Technicians plug and unplug a server's keyboard lead by this grip, and may tug it with 40 N. It covers the back of a bought USB-A plug whose steel shell, 12.0 x 4.5 mm, runs 13.5 mm back from the grip's front face and continues as a 4 mm crimp sleeve to 18.5 mm; a channel 3 mm long and 0.9 mm deep crosses each broad face of the shell, centred 9.2 mm back. A 3.8 mm cable leaves behind and must not kink at the exit. Yearly need is 10,000, for rooms at 0 to 40 °C.

TPE moulded over the shell and jacket gives a soft grip and covers the joint between plug and cable. It also flows into the two channels, forming keys that lock it to the steel. They shear over 2 x 12 x 3 = 72 mm², so a 40 N tug gives 0.56 MPa without counting on any bond.

The front is 15 x 8 mm, which leaves 1.5 mm beside the shell and 1.75 mm above and below it, less a 0.2 mm sunk panel on each face. Behind the shell the grip narrows to 10.5 mm, then widens to a 13 mm ring, so fingers have an edge to pull on.

A 7.5 mm tail runs 9 mm further along the cable. Three rows of 1 mm slots leave only four webs, 1.2 mm thick, round the jacket there, so the tail bends with the cable. Small holes remain where mould pins hold the shell.

The model, in CadQuery:

```python
"""USB hood."""

import cadquery as cq

DRAFT = 1
PLAY = 0.1
SQUEEZE = 0.2
BLEND = 0.5
SIDES = (1, -1)
PINHOLE = 1
USB_CABLE = 3.8
A_W = 12
A_H = 4.5
A_R = 0.6
A_OUT = 12.5
A_SHEET = 0.3
A_IN = 13.5
A_CRIMP = 5
A_SWAGE_X, A_SWAGE_L, A_SWAGE_DEEP = -9.2, 3, 0.9
GRIP_W, GRIP_H, GRIP_L, GRIP_R, WAIST_W, WAIST_X, WAIST_R = 15, 8, 26.5, 0.8, 10.5, (14, 19.5), 6
RING_W, RING_L, PANEL, PANEL_DEEP, PANEL_AT, PRICK_AT = 13, 3, (14.5, 10.5), 0.2, -9.5, (-11.5, 3.8)
FLEX_D, FLEX_L, SLOTS, SLOT_W, SLOT_PITCH, SLOT_X, SPINE = 7.5, 9, 3, 1, 2.4, 4.2, 1.2


def across(x):
    """The plane square to a lead at x."""
    return cq.Workplane("YZ", origin=(x, 0, 0))


def rod(diameter, x0, x1):
    return across(x0).circle(diameter / 2).extrude(x1 - x0)


def pillow(length, width, height, corner, edge):
    """A block about the origin, drafted both ways from the parting line, with round edges."""
    outline = cq.Sketch().rect(length, width).vertices().fillet(corner)
    return (
        cq.Workplane()
        .placeSketch(outline)
        .extrude(height / 2, both=True, taper=DRAFT)
        .faces("|Z")
        .edges()
        .fillet(edge)
    )


def usb_body(inset=0):
    """The plug's shell, closed behind and crimped on the jacket over the folded-back braid; or the room inside it."""
    body = (
        across(A_OUT)
        .rect(A_W - 2 * inset, A_H - 2 * inset)
        .extrude(inset - A_IN - A_OUT)
        .edges("|X")
        .fillet(A_R - inset)
        .union(rod(USB_CABLE + 2 * (A_SHEET - SQUEEZE - inset), -A_IN - A_CRIMP, inset - A_IN))
    )
    swages = (  # a channel across each face locks the hood
        cq.Workplane()
        .pushPoints([(A_SWAGE_X, 0, side * A_H / 2) for side in SIDES])
        .box(A_SWAGE_L + 2 * inset, A_W, 2 * (A_SWAGE_DEEP + inset))
    )
    return body.cut(swages)


back = RING_L / 2 - GRIP_L
plan = (
    cq.Sketch()
    .polygon([
        (0, -GRIP_W / 2),
        (0, GRIP_W / 2),
        (-WAIST_X[0], GRIP_W / 2),
        (-WAIST_X[1], WAIST_W / 2),
        (back, WAIST_W / 2),
        (back, -WAIST_W / 2),
        (-WAIST_X[1], -WAIST_W / 2),
        (-WAIST_X[0], -GRIP_W / 2),
        (0, -GRIP_W / 2),
    ])
    .vertices("not (<X or >X)")
    .fillet(WAIST_R)
    .reset()
    .vertices(">X")
    .fillet(GRIP_R + 2 * PLAY)
    .reset()
)
hood = (
    cq.Workplane()
    .placeSketch(plan)
    .extrude(GRIP_H / 2, both=True, taper=DRAFT)
    .faces("|Z")
    .edges("not <X")
    .fillet(GRIP_R)
    .union(pillow(RING_L, RING_W, GRIP_H, GRIP_R, BLEND).translate((back, 0, 0)))
)

slots = (
    cq.Workplane()
    .pushPoints([
        (-GRIP_L - SLOT_X + (i - (SLOTS - 1) / 2) * SLOT_PITCH, y * (SPINE + FLEX_D) / 2, z * (SPINE + FLEX_D) / 2)
        for i in range(SLOTS)
        for y in SIDES
        for z in SIDES
    ])
    .box(SLOT_W, FLEX_D, FLEX_D)
)
tail = rod(FLEX_D, -GRIP_L - FLEX_L, back).faces("<X").edges().fillet(BLEND).cut(slots)

panels = (
    cq.Workplane()
    .pushPoints([(PANEL_AT, 0, side * GRIP_H / 2) for side in SIDES])
    .box(*PANEL, 2 * PANEL_DEEP)
    .edges("|Z")
    .fillet(GRIP_R)
)
pricks = (  # left by the pins that hold the shell
    cq.Workplane()
    .pushPoints([(PRICK_AT[0], side * PRICK_AT[1]) for side in SIDES])
    .circle(PINHOLE / 2)
    .extrude(GRIP_H / 2, both=True)
)

result = (
    hood.union(tail)
    .cut(panels)
    .cut(pricks)
    .cut(usb_body())
    .cut(rod(USB_CABLE, -GRIP_L - FLEX_L, -A_IN))
)
```
